A drone's foam wing slides onto its body on two carbon struts and is held there by magnets. This part sits in the wing's root and joins magnets to struts.

- Datum: the wing's root face, x outward into the wing; s is the distance aft of the aircraft's nose. All centres lie on the chord plane.
- Struts of 5.8 mm pass through at s = 218 and 312. A jig sets their pitch while they are bonded, and the rear one may lie 0.5 mm off either way.
- The body's magnets, 6 x 3 mm, face the root at s = 195 and 296, across a 0.2 mm gap.
- The wing weighs about 150 g. At 4 g along the span it pulls with 6 N.
- The foam at the root is about 29 mm thick, and nothing may stand proud of its face.
- The same piece should serve both wings.
- 2,000 a year.

If every feature is symmetrical about the chord plane, the left wing can use the same piece turned over, and one mould makes all 2,000. So the rib is a plain strip with round ends, 129 mm long, 10 mm high and 1.5 mm thick, in injection-moulded PA6.

Two sleeves, 10 mm long, give the epoxy a grip on the struts, so that the 6 N pull goes into carbon and not into foam. Their bores start 0.06 mm over the strut and widen into the wing for draft. The rear sleeve is drawn out by 1 mm fore and aft: the jig then sets the pitch, and the moulding's shrinkage has no say.

The magnets sit in cups that open at the root face, 3 mm deep to match their height, so they lie flush and keep the 0.2 mm gap. The cups' closed floors, 1.1 mm thick, stop them from being pushed into the wing. The body's magnets pull the other way, out of the open cups, and there only a bond holds: each magnet is epoxied in round its flank. On those 57 mm² even the whole 6 N comes to only 0.1 MPa.

CAD program (CadQuery, mm):

```python
"""Root rib."""

import math
import cadquery as cq

WING_MAGNET = (6, 3)
TUBES = (218, 312)
STRUT_D = 5.8
FLOAT = (0, 1)
TEE_D = 8.6
SLEEVE_LENGTH, ROOT_WEB, ROOT_HALF = 10, 1.5, 5
WING_MAGNETS = (195, 296)
ROOT_END = 314


def tan(degrees):
    return math.tan(math.radians(degrees))


def across(station):
    """A sketch plane square to the span."""
    return cq.Workplane("YZ", origin=(0, -station, 0))


def sleeve(plane, d, play, length, taper):
    """A round plug that narrows from a plane by its taper, drawn out fore and aft by the play."""
    end_d = d - 2 * length * tan(taper)
    if play:
        outline = plane.slot2D(play + d, d).workplane(offset=length).slot2D(play + end_d, end_d)
    else:
        outline = plane.circle(d / 2).workplane(offset=length).circle(end_d / 2)
    return outline.loft(ruled=True)


def make_root_rib():
    """Lies in the wing's root, on both struts, and carries the magnets. On the left it is turned over"""
    rib = (
        across((WING_MAGNETS[0] + ROOT_END) / 2)
        .slot2D(ROOT_END - WING_MAGNETS[0] + 2 * ROOT_HALF, 2 * ROOT_HALF)
        .extrude(ROOT_WEB)
    )
    for station, play in zip(TUBES, FLOAT):
        rib = rib.union(sleeve(across(station), TEE_D + 0.1, play, SLEEVE_LENGTH, 0.8))
        rib = rib.cut(sleeve(across(station), STRUT_D + 0.06, play, SLEEVE_LENGTH, -0.6))
    for station in WING_MAGNETS:
        boss = (
            across(station)
            .circle(WING_MAGNET[0] / 2 + 1.3)
            .workplane(offset=WING_MAGNET[1] + 1.1)
            .circle(WING_MAGNET[0] / 2 + 1.2)
            .loft(ruled=True)
        )
        pocket = across(station).circle(WING_MAGNET[0] / 2 + 0.05).extrude(WING_MAGNET[1])
        rib = rib.union(boss).cut(pocket)
    return rib


result = make_root_rib()
```
